A hub motor's cup is open on its inboard side; this part closes it and turns with it. Distances are inboard from the tyre's middle.

The cup's rim ends at 22, with a 102 mm bore, 118 mm outside, and six M3 threads on a 110 circle. A 6003 bearing (35 × 10) sits from 18 to 28 on the fixed 17 mm axle and takes up to 300 N. A magnetic ring, 52 × 40 and 1.5 thick, is bonded square to the axis with its back at 18. A 17 × 30 × 5 lip seal keeps dust out.

Beyond 30 stands a brake. Its disc, from 32 to 35, has a 36.15 mm square hole with R3 corners and must be driven with 6 N m while free to slide. The brake's body leaves a space 47 mm across, down to 39.

It runs indoors. Make 400 a year.

One piece of 6061 bar gives the cover, the bearing housing and the brake's drive. Spigot, bearing seat and seal seat are turned in one chucking, so the inboard bearing lines up with the one in the cup.

The spigot is 101.9 mm, 0.1 under the bore, and 4 mm long. The flange behind it is 6 mm thick, enough to sink six M3 heads flush. The bearing is pressed into 34.985 mm against a shoulder at 28, and the flat face at 18 takes the magnetic ring.

A 44 mm boss runs on to 37, inside the brake's 47 mm space. From 30 inboard it is milled to a 36 mm square whose corners stay round at R22, so they clear the disc's R3 corners. The disc slides on it with 0.15 mm of play. The boss's 30 mm bore holds the seal and leaves 3 mm of wall at the flats.

The part in build123d (millimetres):

```python
"""End plate. z = 0 is the tyre's middle and z runs outward, so distances inboard are negative."""

import math
from build123d import *

TYRE_W = 44
HUB_D = 118
ROTOR_D = 102
BEARING_D = 35
BEARING_W = 10
BEARING_Z = (-28, 21)
SEAL_D = 30
HOUSING_D = BEARING_D - 0.015
HUB_END = 37
HUB_PCD = 110
HUB_SCREWS = 6
HUB_SINK = 6.8
BRAKE_Z = (-47, -30)
BRAKE_PCD = 76
BOSS_R, BOSS_SQUARE = 22, 36  # the end plate's boss drives the brake's disc
CLEAR = {3: 3.4, 4: 4.5, 5: 5.5, 6: 6.6, 8: 9, 10: 11}


def level(z):
    return Plane.XY.offset(z)


def path(points, closed=False):
    """Straight lines through (u, v), rounded at each (u, v, radius)."""
    spots, bends = [Vector(p[0], p[1]) for p in points], []
    for k, p in enumerate(spots):
        if len(points[k]) < 3:
            bends.append([p])
            continue
        r, a, b = points[k][2], (spots[k - 1] - p).normalized(), (spots[(k + 1) % len(spots)] - p).normalized()
        half = math.radians(a.get_angle(b)) / 2
        bends.append([p + a * (r / math.tan(half)), p + (a + b).normalized() * (r / math.sin(half) - r), p + b * (r / math.tan(half))])
    edges = []
    for k, bend in enumerate(bends):
        if len(bend) == 3:
            edges.append(Edge.make_three_point_arc(*bend))
        if closed or k < len(bends) - 1:
            edges.append(Edge.make_line(bend[-1], bends[(k + 1) % len(bends)][0]))
    return Wire(edges)


def outline(*points):
    return Face(path(points, closed=True))


def turned(*points):
    """Revolves the section (radius, z) about z."""
    revolve(Plane.XZ * outline(*points), Axis.Z)


HUB_BOLTS, BRAKE_BOLTS = ([(pcd / 2 * math.cos(k * math.tau / n), pcd / 2 * math.sin(k * math.tau / n)) for k in range(n)] for pcd, n in ((HUB_PCD, HUB_SCREWS), (BRAKE_PCD, 3)))


def plate_sections():
    """The end plate's bore, its spigot side and its outer side."""
    b, z, spigot, r = HOUSING_D / 2, BEARING_Z[0], ROTOR_D / 2 - 0.05, HUB_D / 2
    inner = z + BEARING_W
    return (
        [(b + 0.5, inner), (b, inner - 0.5), (b, z), (SEAL_D / 2, z), (SEAL_D / 2, -HUB_END)],
        [(spigot - 0.5, inner), (spigot, inner - 0.5), (spigot, -TYRE_W / 2), (r, -TYRE_W / 2), (r, z)],
        [(BOSS_R - 1, -HUB_END), (BOSS_R, 1 - HUB_END), (BOSS_R, z), (r, z)],
    )


bore, spigot, outer = plate_sections()
with BuildPart() as plate:
    turned(*bore, *outer, *spigot[-2::-1])
    with Locations(*[Pos(x, y, BEARING_Z[0]) * Rot(180, 0, 0) for x, y in HUB_BOLTS]):
        CounterSinkHole(CLEAR[3] / 2, HUB_SINK / 2, 10, 90)
    with BuildSketch(level(-HUB_END)):
        Circle(BOSS_R + 1)
        Rectangle(BOSS_SQUARE, BOSS_SQUARE, mode=Mode.SUBTRACT)
    extrude(amount=BRAKE_Z[1] + HUB_END, mode=Mode.SUBTRACT)

result = plate.part
```
